A robot vacuum cleaner is pulled along by a swivelling wheel turret. This upright shaft drives the wheels through the turret's hollow neck, and is all that keeps the turret from dropping out when the robot is lifted. Heights above the floor, mm.

- Pinion: 11.8 to 14.9, bore 1.94, pressed on from below.
- Turret: bore 2.7 from 15.1 to 25.6. It hangs on the pinion with a few tenths of play.
- Gear, loose on the shaft: hole 2.7, from 26 to 27. It can sink by 0.2 onto the gear case.
- Clutch: 27 to 30.8, bore 1.94, pressed on from above, resting on that gear.
- Top bearing: blind hole, 2.2 diameter, 31.2 to 35.6.
- Torque up to 23 mN m in a jam; 280 rpm.
- One per robot, 200,000 a year.

The distance between pinion and clutch decides how far the turret can drop, so it is built into the shaft. A middle length of 12.1 mm is 2.5 mm thick, and both parts are pressed up to its shoulders. That leaves 0.2 mm between pinion and turret, plus the gear's 0.2 mm, so the turret has 0.4 mm of end play in all.

The thick part also runs in the turret's neck and carries the loose gear. Above the clutch, the 2 mm end runs in the top bearing and stops short of its floor. The whole shaft is 23.4 mm long.

In a jam the thin ends see 16 x 23 / (π x 2³) = 15 MPa, which is little for steel. Plain press fits in plastic might creep and slip, so both seats are knurled.

C10C wire is cold-headed: both ends are extruded down from the middle size, with no turning.

The model, in OpenSCAD:

```openscad
// Turret shaft. Its lower end lies on z = 0, which is 11.8 above the floor. The knurls on both seats are not modelled.

$fn = 96;

SHAFT_CHAMFER = 0.25;
SHAFT_D = 2;
STEP = 0.5;  // the shaft is so much thicker in its middle, and pinion and clutch are pressed up to the shoulders
GEAR_Z = 26;
CLUTCH_Z = GEAR_Z + 1;
// the pinion's foot above the floor, the pinion's height and the shaft's length
PINION_Z = 11.8;
PINION_H = 3.1;
TURRET_SHAFT_L = 23.4;


// The (r, z) outline of a shaft that is thicker from low to high.
module shaft_section(length, low, high) {
    r = SHAFT_D / 2;
    thick = (SHAFT_D + STEP) / 2;
    c = SHAFT_CHAMFER;
    polygon([
        [0, 0], [r - c, 0], [r, c], [r, low], [thick, low],
        [thick, high], [r, high], [r, length - c], [r - c, length], [0, length]
    ]);
}


rotate_extrude()
    shaft_section(TURRET_SHAFT_L, PINION_H, CLUTCH_Z - PINION_Z);
```
